The tip of a stacker's fork goes under a block, rises through a gap in the shelf and lifts it off. This part is what the block rests on.

Lengths are from the rear of two M3 threads in the fork bar:

- Fork bar: 20 mm wide and flat on top, threads at 0 and 11 mm, 7 mm deep. The bar ends at 17 mm.
- Fixed cover behind the part: its top is 4.4 mm above the bar. At the end of the return stroke its edge comes to -7 mm. A carried block must clear it by at least 1 mm.
- Shelf gap: 26 mm wide; its inner end comes to 20 mm at full reach. The fork may stop 2 mm off the middle.
- Block: 60 x 40 mm, 0.3 kg, flat underneath.
- Nothing may stand above the carrying face.
- Annual quantity: 100.

The height decides this part. It has to exceed 4.4 + 1 mm, and 6.35 aluminium sheet gives a clearance of 1.9 over the cover. The 4.76 sheet would leave 0.3. So the nose is a flat laser-cut piece of 5052, anodised, with no milling on its carrying face.

It is 20 wide, like the bar. In the 26 gap that leaves 3 a side, or 1 when the fork stops 2 off the middle.

It reaches from -6 to 19, which keeps 1 to the cover at one end of the stroke and 1 to the gap's end at the other. The front corners are rounded by 4, so that they lead into the gap.

Two M3 countersunk screws hold it, with their heads flush so that the block lies flat. At 12 long they reach 5.6 into the bar's 7 mm of thread.

The part in CadQuery (millimetres):

```python
"""Fork nose. The rear thread, from which lengths are given, is at y = 472; y runs toward the tip, and z = 0 is the top of the fork bar."""

import cadquery as cq

CLEARANCE = {3: 3.4, 4: 4.5, 5: 5.5, 8: 9}
COUNTERSINK = 2.24  # ISO 10642, times the thread
BAR_NECK_W = 20
NOSE_T, NOSE_YS, NOSE_HOLE_YS = 6.35, (466, 491), (472, 483)

result = (
    cq.Workplane("XY", origin=(0, NOSE_YS[0], 0))
    .box(BAR_NECK_W, NOSE_YS[1] - NOSE_YS[0], NOSE_T, centered=(True, False, False))
    .edges("|Z").edges("<Y").fillet(1)
    .edges("|Z").edges(">Y").fillet(4)
    .faces(">Z").workplane(origin=(0, 0, 0))
    .pushPoints([(0, y) for y in NOSE_HOLE_YS])
    .cskHole(CLEARANCE[3], COUNTERSINK * 3, 90)
)
```
